- A spur gear that takes the drive from a gear motor to a worm shaft in a robot's wrist, at equal speed.
- Datum: the shoulder on the worm shaft.
- Shaft: 15.98 mm across, 35 mm long from the shoulder, with a 5 × 5 × 32 mm parallel key from 1 to 33 mm. Retaining compound keeps the gear from sliding off.
- Mating gear: hardened steel, module 1.5, 42 teeth, 20° pressure angle, teeth from 20 to 32 mm, on an axis 63 mm away.
- Housing: a round bore of 40 mm up to 16 mm from the shoulder; beyond it a pocket 70 mm wide, to 39 mm.
- Torque: 25 N m, 30 N m at the peak, both ways, at 27 rev/min.
- Packed in grease, closed against weather.
- Volume: 40 a year.

Equal speed on 63 mm centres gives this gear the same 42 teeth of module 1.5. Its tip circle is 66 mm, which leaves 2 mm each side in the pocket.

The peak tooth force is 30 / 0.0315 = 950 N. On a 12 mm face with a form factor near 0.39, that bends the teeth at 950 / (12 × 1.5 × 0.39) = 135 MPa. Hardened 42CrMo4 carries this and resists wear against the hard mating gear.

The key is the tighter point. In a bare 12 mm gear it would press the keyway's side with 3,750 N / (12 × 2) = 156 MPa in a drive that reverses. A hub 28 mm across and 20 mm long uses the free length in the 40 mm bore and lies against the shoulder. The key then bears over its whole straight length of 27 mm, at 69 MPa.

The blank is turned, broached and hobbed. The bore is ground after hardening, which removes its distortion. The teeth keep theirs, a few hundredths of a millimetre, which the backlash takes up.

CAD program (FreeCAD, mm):

```python
"""Spur gear for the worm shaft. z = 0 is the teeth's face on the hub side; the shaft's shoulder is at z = -20."""

import math
import FreeCAD as App
import Part
from FreeCAD import Vector

SPUR_MODULE = 1.5
SPUR_TEETH = 42
SPUR_Y = (76, 88)
SPUR_SEAT = 16
WORM_HUB = (28, 20)
SMALL_KEY = (5, 5, 32)


def teeth(module, count):
    """An involute gear's outline, 20 degrees, with a tooth on +X and a tenth of the module as backlash."""
    pitch_r, angle = module * count / 2, math.radians(20)
    base, root, tip = pitch_r * math.cos(angle), pitch_r - 1.22 * module, pitch_r + module
    low = max(base, pitch_r - 0.85 * module)
    involute = lambda a: math.tan(a) - a
    half = lambda r: (math.pi / 2 - 0.1) / count + involute(angle) - involute(math.acos(base / r))
    point = lambda r, a: Vector(r * math.cos(a), r * math.sin(a), 0)
    foot, edges = half(low) + 0.28 * module / root, []
    for k in range(count):
        mid, then = 2 * math.pi * k / count, 2 * math.pi * (k + 1) / count
        up, down = ([point(r, mid + s * half(r)) for r in (low, pitch_r, tip)] for s in (-1, 1))
        curves = [
            Part.LineSegment(point(root, mid - foot), up[0]),
            Part.Arc(*up),
            Part.Arc(up[2], point(tip, mid), down[2]),
            Part.Arc(*down[::-1]),
            Part.LineSegment(down[0], point(root, mid + foot)),
            Part.LineSegment(point(root, mid + foot), point(root, then - foot)),
        ]
        edges += [c.toShape() for c in curves]
    return Part.Face(Part.Wire(edges))


def keyway(shaft, key, zs):
    depth = shaft / 2 + 0.4 * key[1] + 0.3
    return Part.makeBox(depth, key[0], zs[1] - zs[0], Vector(0, -key[0] / 2, zs[0]))


def spur(module, count, width):
    return teeth(module, count).extrude(Vector(0, 0, width))


bore = SPUR_SEAT
key = SMALL_KEY
hub = WORM_HUB

p = spur(SPUR_MODULE, SPUR_TEETH, SPUR_Y[1] - SPUR_Y[0])
p = p.fuse(Part.makeCylinder(hub[0] / 2, hub[1], Vector(0, 0, -hub[1]))).removeSplitter()
p = p.cut(Part.makeCylinder(bore / 2, 60, Vector(0, 0, -30)))
p = p.cut(keyway(bore, key, (-30, 30)))

result = p.removeSplitter()
Part.show(result)
```
